Needed: a firm seat for a chain tensioner under the 4 mm steel deck of a dough mixer's base. The tensioner is an 8 mm thick arm with a roller at its end; it swings on one screw and is clamped by another through a curved slot.

Positions are from the axis of the upright drive shaft, x to the right and y forward.

- Pivot screw M8 at (75, −2); clamp screw M8 at (52.8, 59.1). Both come from below, are 16 mm long and have a 0.8 mm washer under the head.
- The deck above must stay unpierced at the screws.
- The shaft passes the deck in a 38 mm hole, which stays clear.
- The roller pushes sideways with up to 300 N, 110 mm from the pivot and about 56 mm below the deck's underside.
- Dry, dusty space; 1,000 a year.

The deck is too thin to hold the screws: 4 mm is about three turns of M8, and they must not come through it. So I weld a pad of 8 mm S235 under it. The screws reach 16 − 8 − 0.8 = 7.2 mm into the pad, nearly six turns, and end short of the deck.

The roller's 300 N at 110 mm is 33 N m about the pivot. The clamp screw, 65 mm out, has to resist about 510 N by friction, which an M8 does easily if its seat is flat and does not give.

The pad is 65 x 100 mm. That puts about 19 mm or more of plate around each screw's centre, so the arm lies flat at both, and leaves 11 mm to the edge of the shaft's hole. The corners are rounded to 10 mm for the weld to run round. It is laser-cut and tapped flat, then coated with the frame.

CAD program (CadQuery, mm):

```python
"""Shoe bed: the pad for the chain tensioner's arm.

The drive shaft's axis is at x = 0, y = 117. The arm lies on the face at z = 0; the deck is above, at z = 8.
"""

from math import cos, radians, sin
import cadquery as cq

PLATE = 8
CLAMP_R = 65
SWING = 32
LOW_SHOE = (75, 115, 7)


def polar(r, angle):
    return r * cos(radians(angle)), r * sin(radians(angle))


def on_arm(shoe, r, angle=0):
    """A place on a tension arm, from its pivot."""
    x, y = polar(r, 90 + shoe[2] + angle)
    return shoe[0] + x, shoe[1] + y


def shoe_screws(shoe):
    """The pivot, and the screw that clamps the arm near the start of its slot."""
    return [shoe[:2], on_arm(shoe, CLAMP_R, SWING / 2 - 3)]


result = (
    cq.Workplane("XY")
    .box(95 - 30, 195 - 95, PLATE, centered=False)
    .translate((30, 95, 0))
    .edges("|Z")
    .fillet(10)
    .cut(
        cq.Workplane("XY")
        .pushPoints(shoe_screws(LOW_SHOE))
        .circle(8 / 2)
        .extrude(PLATE)
    )
)
```
